A sealed camera drum tilts on two stub axles, one on each side. Measured outward from the drum's side face, the camera's four M2.5 threads lie behind the drum's 2 mm wall on a 53 mm circle round a 14.2 mm hole; a 12 mm bore bearing, 5 mm wide, begins at 7 mm, and a motor rotor of 12 mm bore follows it to 21 mm on one axle, an encoder ring of the same bore to 17 mm on the other. The fixed arm starts at 6 mm and has a boss 44 mm across round the axis, past which a screwdriver must reach the camera's screws when the arm is in place. Leads up to 3 mm thick in all pass through one axle, the drum holds dry gas, and a hard landing loads each axle with 74 N; 200 are needed a year.

The screws lie outside the 44 mm boss, so the axle needs a wide flange: 59 mm across and 2 mm thick, with four 2.7 mm holes on the 53 mm circle. Its flat face is bedded in sealing adhesive on the drum, so no gas escapes under it. The bore and the screw holes open the drum too: the leads are potted in their liner, which is glued into the bore, a rubber plug shuts the other axle, and nylon sealing washers close the screw holes.

Flange, spigot and bearing seat must run true to each other, so the part is turned, from 7075-T6, which takes a press fit well. A 14 mm spigot, 1.5 mm long, centres it in the drum.

A 14.4 mm neck runs out to a shoulder at 7 mm, where the bearing's inner ring stops. The seat beyond is 12.008 mm, a light press fit, and runs on to carry the rotor.

An 8 mm bore leaves room for the leads and a liner. Bending is slight: at the flange, 7.5 mm from the bearing's middle, 74 N on a 14.4 × 8 mm tube gives 555/265 = 2 MPa.

The part in FreeCAD (millimetres):

```python
"""Tilt axle. Hollow for the camera's leads; its flange is bedded in sealing adhesive. Two of the flange's screws on the right axle also hold sleeves, which meet the fixed arm's edges and so stop the tilt at each end"""

import math
import FreeCAD as App
import Part
from FreeCAD import Vector

DRUM_HALF = 40
AXLE_BOLTS = 53
AXLE_FLANGE = (59, 2)
TILT_BEARING = (12, 21, 5)
ARM_Y = 46
BEARING_TIGHT = 0.008


def polar(r, angle):
    return r * math.cos(math.radians(angle)), r * math.sin(math.radians(angle))


def peg(x, y, d, z0, z1):
    return Part.makeCylinder(d / 2, z1 - z0, Vector(x, y, z0))


def turned(profile):
    """A body of revolution about z from (radius, z) corners."""
    points = [Vector(r, 0, z) for r, z in profile]
    face = Part.Face(Part.makePolygon(points + points[:1]))
    return face.revolve(Vector(0, 0, 0), Vector(0, 0, 1), 360)


AXLE_HOLES = [polar(AXLE_BOLTS / 2, a) for a in (0, 90, 180, 270)]
AXLE_SHOULDER = ARM_Y + 1 - DRUM_HALF
TILT_SEAT = (TILT_BEARING[0] + BEARING_TIGHT) / 2
AXLE = [(4, -1.5), (6.7, -1.5), (7, -1.2), (7, 0), (AXLE_FLANGE[0] / 2, 0), (AXLE_FLANGE[0] / 2, AXLE_FLANGE[1]), (7.2, AXLE_FLANGE[1]), (7.2, AXLE_SHOULDER), (TILT_SEAT, AXLE_SHOULDER), (TILT_SEAT, 21.5), (5.5, 22), (4, 22)]

part = turned(AXLE)
part = part.cut([peg(x, y, 2.7, -1, 4) for x, y in AXLE_HOLES])

result = part
Part.show(result)
```
